A quadcopter's removable battery needs a hard case; this is its open-topped lower part, 100,000 a year, dry use. Distances run inward from the bay's mouth, heights from the bay's floor. The bay is 33.6 mm wide and 80.9 deep; the lid lies on the case at 12.3. A floor window, 15 mm wide, from 3.8 to 11.8 and 1.1 deep, is there for latching, and a finger can press through it. Inside go a cell, 30 x 52 x 9, a two-pole socket, 10 x 5, under the lid at the inner end, with a flange 13 mm wide and 1.15 thick that begins 1.1 behind its face, and a 28 x 13 mm charger board at 8.1, with 2 mm holes 23 mm apart at 7.3 and a charging socket, 7.5 mm wide, on its top at the mouth. A charging plug, 10.6 mm wide over its grip, pushes on that board with about 35 N from the mouth. The user draws the case out by hand.

Drawing it by hand and latching it without a separate spring decide the shape. I mould it in ABS with 1.1 mm walls and cut the latch out of the floor: a tongue 12 mm wide, 15.7 mm long and 1.3 mm thick. Its barb has a ramp for going in and a square back that catches the window's edge, and a finger presses it up to release. Lifting it by 1 mm strains the root by 1.5 x 1.3 x 1 / 14.7² = 0.9 %, which ABS stands repeatedly.

Two ridged ears stand 6.5 mm out at the rear as grips. Their inner faces are 26.8 mm apart, clear of the charging plug.

The charger board sits on two 3.2 mm posts with pegs. A rib runs inward from each post, because the plug pushes that way. The notches for socket and plug are open to the rim, so no slides are needed.

The model, in CadQuery:

```python
"""Battery tray, in the aircraft's coordinates: the bay's mouth is at y = 65.5, inward is -y, and the bay's floor is at z = 6.7."""

import math
import cadquery as cq

RIB = 1.1  # at the root
RIB_DRAFT = 0.7
PACK_W, PACK_FRONT_Y, PACK_REAR_Y, PACK_Z, PACK_RIM_Z, PACK_WALL = 33.4, -15.4, 66, 6.8, 19, 1.1
EAR_X, EAR_T, EAR_L, EAR_RIDGES, EAR_RIDGE_D = 14.2, 1.6, 6.5, 3, 1.4
LATCH_W = 12
LATCH_T = 1.3
LATCH_ROOT_Y = 45.5
LATCH_Y = 61.2
LATCH_BARB = 1.1
POWER_W = 10
POWER_H = 5
POWER_Z = PACK_RIM_Z - POWER_H / 2
CHARGER_L = 13
CHARGER_Y = 58.2
CHARGER_Z = 14.8
CHARGER_PEG_X = 11.5
CHARGER_HOLE_D = 2
USB_W = 7.5
BOARD_T = 1


def lean(height, draft=RIB_DRAFT):
    return height * math.tan(math.radians(draft))


def extrude_drafted(sketch, x, y, z0, z1, draft=RIB_DRAFT):
    """Extrudes a sketch from z0, up or down, narrowing toward z1."""
    plane = cq.Plane(origin=(x, y, z0), xDir=(1, 0, 0), normal=(0, 0, z1 - z0))
    return cq.Workplane(plane).placeSketch(sketch).extrude(abs(z1 - z0), taper=draft)


def boss(x, y, d, z0, z1):
    """A round boss, d across at z0, narrowing toward z1."""
    height = abs(z1 - z0)
    return cq.Workplane(obj=cq.Solid.makeCone(d / 2, d / 2 - lean(height), height, cq.Vector(x, y, z0), cq.Vector(0, 0, z1 - z0)))


def rib(x, y, width, length, z0, z1, draft=RIB_DRAFT):
    """A rib, or a notch, of that size at z0, narrowing toward z1."""
    return extrude_drafted(cq.Sketch().rect(width, length), x, y, z0, z1, draft)


def pack_outline(inset=0):
    return (
        cq.Sketch()
        .rect(PACK_W - 2 * inset, PACK_REAR_Y - PACK_FRONT_Y - 2 * inset)
        .vertices()
        .fillet(2 - inset)
        .reset()
    )


def pack_openings():
    power = rib(0, PACK_FRONT_Y + 1.6, POWER_W + 0.4, 5, PACK_RIM_Z + 1, POWER_Z - POWER_H / 2)
    usb = rib(0, PACK_REAR_Y - 0.5, USB_W + 0.8, 2.4, PACK_RIM_Z + 1, CHARGER_Z + 0.7)
    return power, usb


def make_battery_tray():
    floor = PACK_Z + PACK_WALL
    middle_y = (PACK_FRONT_Y + PACK_REAR_Y) / 2
    tray = extrude_drafted(pack_outline(), 0, middle_y, PACK_RIM_Z, PACK_Z).faces("<Z").edges().chamfer(0.4)

    for side in (1, -1):  # ridged ears to draw it by, well clear of the charging plug
        tray = tray.union(rib(side * EAR_X, PACK_REAR_Y + (EAR_L - 1) / 2, EAR_T, EAR_L + 1, PACK_RIM_Z, floor))
        for i in range(EAR_RIDGES):
            y = PACK_REAR_Y + EAR_L / 2 + 0.4 + (i - (EAR_RIDGES - 1) / 2) * (EAR_RIDGE_D + 0.6)
            tray = tray.union(boss(side * (EAR_X + EAR_T / 2), y, EAR_RIDGE_D, PACK_RIM_Z, floor))

    tray = tray.cut(extrude_drafted(pack_outline(PACK_WALL), 0, middle_y, PACK_RIM_Z, floor))
    # the tongue is thicker than the floor
    tray = tray.union(rib(0, (LATCH_ROOT_Y + LATCH_Y) / 2, LATCH_W + 1, LATCH_Y - LATCH_ROOT_Y + 1, floor, PACK_Z + LATCH_T, 30))
    # behind the socket's flange
    tray = tray.union(rib(0, PACK_FRONT_Y + 3.05, PACK_W - PACK_WALL - 0.3, RIB + 0.2, floor, PACK_RIM_Z - 1.5))
    for opening in pack_openings():
        tray = tray.cut(opening)

    for x in (CHARGER_PEG_X, -CHARGER_PEG_X):  # posts of the charger board
        tray = (
            tray.union(boss(x, CHARGER_Y, 3.2, floor, CHARGER_Z))
            # takes the push of the charging plug
            .union(rib(x, CHARGER_Y - CHARGER_L / 4, RIB + 0.1, CHARGER_L / 2, floor, CHARGER_Z))
            .union(boss(x, CHARGER_Y, CHARGER_HOLE_D - 0.15, CHARGER_Z, CHARGER_Z + BOARD_T + 0.6))
        )

    # frees the latch's tongue
    root = cq.Workplane("XY", origin=(0, LATCH_ROOT_Y, PACK_Z))
    tongue = root.box(LATCH_W, LATCH_Y - LATCH_ROOT_Y, LATCH_T, centered=(True, False, False))
    slot = root.box(LATCH_W + 2.2, LATCH_Y - LATCH_ROOT_Y + 1.1, LATCH_T, centered=(True, False, False)).cut(tongue)

    barb = (
        cq.Workplane("YZ")
        .polyline([(LATCH_Y - 5, PACK_Z), (LATCH_Y - 2, PACK_Z - LATCH_BARB), (LATCH_Y, PACK_Z - LATCH_BARB), (LATCH_Y, PACK_Z)])
        .close()
        .extrude(LATCH_W / 2, both=True)
    )
    return tray.cut(slot).union(barb)


result = make_battery_tray()
```
